Customers bolt their grippers to the last piece of a robot arm, and change them often.

- Tool side to ISO 9409-1-31.5: seven M5 threads and one Ø5 pin hole on Ø31.5, spigot Ø40, centring recess Ø20.
- Arm side: a gear's output disc, Ø42, which stands 3 mm out of a case of Ø63. It has four M3 threads on Ø13, and a Ø5 pin on Ø31.5 that stands out 5 mm, in line with the tool's pin hole and midway between two of the threads.
- The tool face lies 14 mm beyond the output disc.
- Load 10 kg, centred 100 mm beyond the tool face; torque up to 23 N m.
- The flange's zero position must be found with a 2 mm blade, against a slot in the wrist of Ø64, which at zero lies opposite the pin.
- Coolant splash. 1,500 a year.

Threads that are used at every tool change wear out in aluminium, so this is 42CrMo4, turned in two chuckings and drilled. It is left bare, so a film of oil must keep coolant from rusting it.

A rim 2.5 mm deep centres the flange on the output disc and stays 0.5 mm clear of the gear's case. The Ø20 recess is 10 mm deep, which hides the four M3 heads and leaves 4 mm under them. The M5 threads are 8 mm deep in 14 mm of metal.

One Ø5 hole goes right through: the arm's pin fills its back 5 mm, and 9 mm are left for the tool's. That pin alone could take the torque: 23 N m / 15.75 mm = 1,460 N, or 74 MPa in shear.

The outside is Ø64 like the wrist, with a slot 2 wide and 0.5 deep for the blade.

The part in OpenSCAD (millimetres):

```openscad
// Tool flange. x runs toward the tool from the wrist's tilt axis: the output disc ends at 66 and the tool face lies at 80. The pin is on the +z side.

$fn = 96;
eps = 0.01;

WRIST_LENGTH = 80;
COLLAR_D = 64;
PITCH = 0.8;      // M5
CLEARANCE = 3.4;  // M3
LEAD_IN = 0.5;
SEAM = 0.5;

A6_UNIT_MOUTH = 63;
A6_OUTPUT_D = 42;
A6_OUTPUT_MOUTH = 66;
FLANGE_D = 64;
FLANGE_FACE = 75;
FLANGE_SPIGOT = 40;
FLANGE_RECESS = [20, 10];  // diameter, depth
FLANGE_PCD = 31.5;
TOOL_THREAD = 5;
TOOL_SCREW_LENGTH = 6.5;
FLANGE_DOWEL = 5;
FLANGE_SCREWS_PCD = 13;
A6_MARK = [2, 0.5];  // the blade's slot, in flange and wrist alike, opposite the pin: width, depth

back = A6_UNIT_MOUTH + SEAM;

// Places children on a circle square to x, their z along x; angles run from +y toward +z.
module polar(d, angles, at) {
    for (a = angles)
        translate([at, d / 2 * cos(a), d / 2 * sin(a)])
            rotate([0, 90, 0])
                children();
}

// A revolve of (diameter, place along the axis) points.
module turned(profile) {
    rotate_extrude()
        polygon([for (p = profile) [p[0] / 2, p[1]]]);
}

// The thread of a screw, down from the tapped face.
module tapped(size, length) {
    deep = ceil(2 * (length + 1.5 * PITCH)) / 2;
    core = size - PITCH;
    drilled = deep + 2 * PITCH;
    drill_point = core / 2 * tan(20);
    turned([[0, eps], [size, eps], [size, -deep], [core, -deep],
            [core, -drilled], [0, -drilled - drill_point]]);
}

module zero_mark() {
    width = A6_MARK[0];
    depth = A6_MARK[1];
    translate([back - 1, -width / 2, depth - COLLAR_D / 2 - 5])
        cube([FLANGE_FACE - back + 2, width, 5]);
}

module tool_flange_body() {
    recess = FLANGE_RECESS[0];
    depth = FLANGE_RECESS[1];
    outside = [
        [FLANGE_D - 1, back],
        [FLANGE_D, back + LEAD_IN],
        [FLANGE_D, FLANGE_FACE - 1],
        [FLANGE_D - 2, FLANGE_FACE],
        [FLANGE_SPIGOT, FLANGE_FACE],
        [FLANGE_SPIGOT, WRIST_LENGTH - LEAD_IN],
        [FLANGE_SPIGOT - 1, WRIST_LENGTH]
    ];
    inside = [
        [recess + 1, WRIST_LENGTH],
        [recess, WRIST_LENGTH - LEAD_IN],
        [recess, WRIST_LENGTH - depth],
        [0, WRIST_LENGTH - depth],
        [0, A6_OUTPUT_MOUTH],
        [A6_OUTPUT_D, A6_OUTPUT_MOUTH],
        [A6_OUTPUT_D, back + LEAD_IN],
        [A6_OUTPUT_D + 1, back]
    ];
    rotate([0, 90, 0])
        turned(concat(outside, inside), $fn = 192);
}

module tool_flange() {
    difference() {
        tool_flange_body();

        // screws into the output disc
        polar(FLANGE_SCREWS_PCD, [45 : 90 : 315], A6_OUTPUT_MOUTH - eps)
            cylinder(d = CLEARANCE, h = WRIST_LENGTH - FLANGE_RECESS[1] - A6_OUTPUT_MOUTH + 2 * eps);

        // dowel
        polar(FLANGE_PCD, [90], A6_OUTPUT_MOUTH - eps)
            cylinder(d = FLANGE_DOWEL, h = WRIST_LENGTH - A6_OUTPUT_MOUTH + 2 * eps);

        // tool threads
        polar(FLANGE_PCD, [135 : 45 : 405], WRIST_LENGTH)
            tapped(TOOL_THREAD, TOOL_SCREW_LENGTH);

        zero_mark();
    }
}

tool_flange();
```
